We need the rearmost journal bearing for the air-bearing spindle of a wafer saw. It steadies the shaft behind the motor at up to 40,000 rpm, for 20,000 hours between overhauls. Two larger journals further forward take most of the cutting load. Allow 35 N on this one, for the rotor's tail and its share of a jammed die's 100 N at the blade.

Sizes run rearward from the inner face of the aluminium end cap:

- **Seat in the cap:** 27 mm bore, 22 mm deep, ending at a shoulder with a 22 mm opening.
- **Air inlet:** one hole in the seat's wall, its mouth 7 to 11 mm from the face. It brings filtered air at 5.5 bar.
- **Shaft:** a stainless steel journal of 19.97 mm that passes right through. The air film is to be 0.015 mm thick all round.

Spent air can leave at both ends. With the air off, the shaft may rest on the bearing. We build 150 a year, one per saw.

Air arrives at one spot but must push on the shaft from all sides. A groove round the outside, 13 mm wide and 0.78 mm deep, covers the inlet and feeds 16 orifices of 0.4 mm. They form two rows of eight, each 6 mm from an end, so the film also resists tilting.

The wall under the groove is 2.7 mm, nearly seven diameters of so fine a drill. Feed holes of 1.5 mm from outside leave it only about 1.7 mm.

Full supply pressure on the bore's projected area would give 0.55 × 20 × 22 = 242 N, so the 35 N load needs about a seventh of it.

I turn the bush from CuSn12 bronze, which is less apt to seize on a stainless shaft than steel is. The 20 mm bore is finished to H5.

The outside is 26.96 mm, for bonding on the two end lands. A press fit would shrink the bore and eat into the film. Both ends are alike, so either can go in first.

CAD program (CadQuery, mm):

```python
"""Tail bush. The journal behind the motor, bonded into the end cap"""

import math
import cadquery as cq

BOND = 0.04
TAIL_JOURNAL_D, TAIL_BUSH_D, TAIL_BUSH_L, TAIL_ROWS, TAIL_AIR = 20, 27, 22, (6, 16), (4.5, 17.5)
ORIFICES = 8
ORIFICE_L = 2
JOURNAL_ORIFICE = 0.4
JOURNAL_FEED = 1.5


def drilling(r, d, depth, angle=118):
    """A blind hole, inward along X from radius r, that ends in the drill's point."""
    floor = r - depth
    tip = floor - d / 2 / math.tan(math.radians(angle / 2))
    return (
        cq.Workplane("XZ")
        .polyline([(tip, 0), (r, 0), (r, d / 2), (floor, d / 2)])
        .close()
        .revolve(360, (0, 0), (1, 0))
    )


bore, r = TAIL_JOURNAL_D / 2, (TAIL_BUSH_D - BOND) / 2

part = (
    cq.Workplane("XY")
    .circle(r)
    .circle(bore)
    .extrude(TAIL_BUSH_L)
    .faces("|Z")
    .edges()
    .chamfer(0.3)
)

air = (
    cq.Workplane("XY", origin=(0, 0, TAIL_AIR[0]))
    .circle((TAIL_BUSH_D + 1) / 2)
    .circle((TAIL_BUSH_D - 1.6) / 2)
    .extrude(TAIL_AIR[1] - TAIL_AIR[0])
)
part = part.cut(air)

orifice = (
    cq.Workplane("YZ")
    .circle(JOURNAL_ORIFICE / 2)
    .extrude(r)
    .union(drilling(r, JOURNAL_FEED, r - bore - ORIFICE_L))
)
for z in TAIL_ROWS:
    for k in range(ORIFICES):
        turn = 22.5 + 360 * k / ORIFICES
        part = part.cut(orifice.rotate((0, 0, 0), (0, 0, 1), turn).translate((0, 0, z)))

result = part
```
